- Holds the trailing caster wheel of a robot that runs in mud and water; 200 a year.
- Datum: middle of the caster's axle.
- Wheel: a disc of 310 diameter, 42 wide. Its inner sleeve is 64 long and is clamped endwise by an M6 bolt on the axle's line.
- Stem: a steel rod of 10 diameter, in the disc's middle plane and square to the axle. It points at the axle and ends 185 from it. It must be joined rigidly.
- The line from axle to stem rises at about 36° to the ground when the wheel trails, and at about 50° when it has swung to the front.
- Worst load: 200 N straight up at the axle, with the wheel in front, when somebody leans on the robot's tail.
- Weed and mud must be able to pass between disc and fork.

The load across the fork is 200 x cos 50° = 129 N. At the crown, 187 mm away, it makes 24 N m, which twists each side of the strip with 12 N m. In an 18 x 4 mm section that is about 146 MPa of shear. S355 carries it, and welds to the stem without hardening.

The fork is a laser-cut strip rolled to a U, so there are no corner joints. Its legs stand 64 mm apart to clamp the sleeve, which leaves 11 mm on each side of the disc. The round crown leaves 22 to 30 mm over the disc's rim for weed to pass.

The 6.6 mm axle holes are cut in the flat. The 10.2 mm hole for the stem is drilled after rolling, so it points at the axle. The rod ends flush with the crown's inside and is welded. Powder coating follows.

CAD program (CadQuery, mm):

```python
"""Fork. About the disc's axle, which is x; the crown lies toward +y."""

import cadquery as cq

CLEAR = {4: 4.5, 5: 5.5, 6: 6.6}  # clearance holes, ISO 273
FORK_GAP, FORK_W, FORK_T = 64, 18, 4
FORK_L = 185  # axle to the inside of the crown
STEM_D = 10

spring = FORK_L - FORK_GAP / 2
inner = FORK_GAP / 2
outer = inner + FORK_T
tip = -(FORK_W / 2 + 2)

fork = (
    cq.Workplane("XY")
    .moveTo(-outer, tip)
    .lineTo(-outer, spring)
    .threePointArc((0, spring + outer), (outer, spring))
    .lineTo(outer, tip)
    .lineTo(inner, tip)
    .lineTo(inner, spring)
    .threePointArc((0, FORK_L), (-inner, spring))
    .lineTo(-inner, tip)
    .close()
    .extrude(FORK_W / 2, both=True)
    .edges("|X and <Y")
    .fillet(FORK_W / 2 - 1)
)

axle_hole = cq.Workplane("YZ").circle(CLEAR[6] / 2).extrude(FORK_GAP, both=True)
stem_hole = (
    cq.Workplane("XZ", origin=(0, FORK_L, 0))
    .circle(STEM_D / 2 + 0.1)
    .extrude(2 * FORK_T, both=True)
)

result = fork.cut(axle_hole).cut(stem_hole)
```
